At each end of a wound motor core, one of these keeps the coils' end turns off the steel and the shaft, so 400,000 are needed a year, for a winding that runs hot. The core is 29 mm across inside a 30 mm magnet bore, with five 4.4 mm teeth between slots that reach from 6 to 13.1 mm radius; on each tooth a peg 1.5 mm across may stand 0.25 mm proud at 9.5 mm radius, and at each slot mouth of the rear face a 4.4 mm wide fan leg stands on the core between 12.9 and 14.4 mm radius. The end turns come in to 4.85 mm radius; at the front a 7 mm sleeve passes through the middle, and at the rear the commutator is pressed up until it rests on this part 7 mm from the core.

Flame-retardant PA6-GF30 insulates, withstands the pull of the wire and moulds in a two-plate tool.

The part is a 1 mm cheek with a neck. The cheek is 28 mm across, inside the core's edge, and repeats the slots' outline so that the slot paper can pass through it. Notches 4.8 mm wide at the slot mouths let the fan legs reach the core. Shallow pockets, 1.8 mm across and 0.3 mm deep, clear the pegs, so the cheek lies flat at either end of the stack.

The neck is 9.4 mm outside, just under the end turns, and 7.2 mm inside, clear of the sleeve. It is 7 mm long from the core's face and so gives the commutator its stop. Its wall thins from 1.1 to 0.9 mm toward the end, which is the draft it needs to leave the mould.

The model, in CadQuery:

```python
"""Slot insulator. A cheek on the core's end, with a neck that keeps the end turns off the shaft."""

from math import cos, radians, sin
import cadquery as cq

SLEEVE_D = 7
SLOTS = 5
LOCK_D, LOCK_H, LOCK_R = 1.5, 0.25, 9.5  # half-sheared pegs interlock the stack
PITCH = 360 / SLOTS
TOOTH_W, TOOTH_FROM, TOOTH_TO, SLOT_CORNER = 4.4, 5.8, 12.3, 1.2
MOUTH_R = 13.1
MOUTH_W = 3
CHEEK_T = 1
CHEEK_R = 14
NECK_D = 9.4
NECK_L = 7
LEG_W = 4.4


def polar(r, angle):
    return r * cos(radians(angle)), r * sin(radians(angle))


def flank(along):
    """A point on the side of the tooth that bounds the slot on x."""
    return tuple(a + b for a, b in zip(polar(along, PITCH / 2), polar(TOOTH_W / 2, PITCH / 2 - 90)))


def slot():
    """The winding room of one slot, without its mouth."""
    side = [flank(TOOTH_FROM), flank(TOOTH_TO), (MOUTH_R, MOUTH_W / 2)]
    return (
        cq.Workplane("XY")
        .polyline(mirrored(side))
        .close()
        .extrude(CHEEK_T)
        .edges("|Z")
        .edges("not >X")
        .fillet(SLOT_CORNER)
    )


def mirrored(side):
    return [(x, -y) for x, y in side] + side[::-1]


insulator = cq.Workplane("XY").circle(CHEEK_R).circle(SLEEVE_D / 2 + 0.1).extrude(CHEEK_T)

room = slot()
for i in range(SLOTS):
    insulator = insulator.cut(room.rotate((0, 0, 0), (0, 0, 1), i * PITCH))

insulator = (
    insulator
    .polarArray(MOUTH_R, 0, 360, SLOTS)
    .rect(4, LEG_W + 0.4)
    .cutBlind(CHEEK_T)
    .polarArray(LOCK_R, PITCH / 2, 360, SLOTS)
    .circle(LOCK_D / 2 + 0.15)
    .cutBlind(LOCK_H + 0.05)
)

neck = (
    cq.Workplane("XZ")
    .polyline([
        (SLEEVE_D / 2 + 0.1, 0),
        (NECK_D / 2, 0),
        (NECK_D / 2 - 0.1, NECK_L),
        (SLEEVE_D / 2 + 0.2, NECK_L),
    ])
    .close()
    .revolve(360, (0, 0, 0), (0, 1, 0))
)

result = insulator.union(neck)
```
